Two flat copper busbars lie on each other inside a power module, with up to 1200 V between them. Something must keep them apart. Places are x / y from the module's middle, in mm.

- Lower bar: x = -3.1 to 14.3 at its widest, y = -49.15 to 79.35. It starts to bend upward at x = 10.7.
- Upper bar: right edge at x = 9.7, front edge at y = -48.15; on the left it reaches past the lower bar.
- The insulation stands out at least 0.9 mm past the edges wherever the bars lie flat on each other.
- The bars should be less than 1 mm apart, since the gap adds inductance.
- Both bars run hot, above 100 °C; silicone gel surrounds them.
- It is stuck to both bars before they are fitted.
- 50,000 a year.

A thin sheet that keeps its thickness when hot and pressed is all that is needed, and aramid paper does that. At 0.76 mm it sees 1.6 kV/mm at 1200 V and keeps the bars well under 1 mm apart. Moulded plastic this thin and long would be harder to fill and keep flat.

The outline is a plain rectangle, 15.3 x 131.5 mm, cut on a steel-rule die. On the left it stands out 1.5 mm past the lower bar. On the right it stops at x = 10.7, where the lower bar begins to bend, still 1 mm past the upper bar's edge. At the front and back it reaches 1.5 mm past the lower bar.

The corners have a 0.8 mm radius. It has no holes, so no edge lies between the live faces.

The part in FreeCAD (millimetres):

```python
"""Bar spacer."""

import FreeCAD as App
import Part
from FreeCAD import Vector

BAR_T = 2
BAR_R = 1.6
CORNER_R = 0.8
BEND_R = BAR_R + BAR_T / 2
PLUS_X = 13.3
SUBSTRATE_PITCH = 40.5
SUBSTRATES = 4
SUBSTRATE_YS = [SUBSTRATE_PITCH * (n - (SUBSTRATES - 1) / 2) for n in range(SUBSTRATES)]
PLUS_FOOT_W = 7
FOOT_Y = 18.6
PLUS_LEGS = [(y + FOOT_Y - PLUS_FOOT_W, y + FOOT_Y) for y in SUBSTRATE_YS]
SPACER_T, SPACER_LAP = 0.76, 1.5
PLATE_X = -4.6


def span(ys, margin):
    """From a margin before the first place to a margin past the last."""
    return ys[0] - margin, ys[-1] + margin


def spacer_outline():
    """It stands out all round where the DC plates face each other."""
    right, (front, back) = PLUS_X - BEND_R, span(PLUS_LEGS[0] + PLUS_LEGS[-1], SPACER_LAP)
    return [(PLATE_X, front), (right, front), (right, back), (PLATE_X, back)]


corners = [Vector(x, y, 0) for x, y in spacer_outline()]

plan = Part.Face(Part.makePolygon(corners + corners[:1]))
flat = plan.extrude(Vector(0, 0, SPACER_T))
upright = [e for e in flat.Edges if e.BoundBox.ZLength > SPACER_T / 2]

result = flat.makeFillet(CORNER_R, upright)
Part.show(result)
```
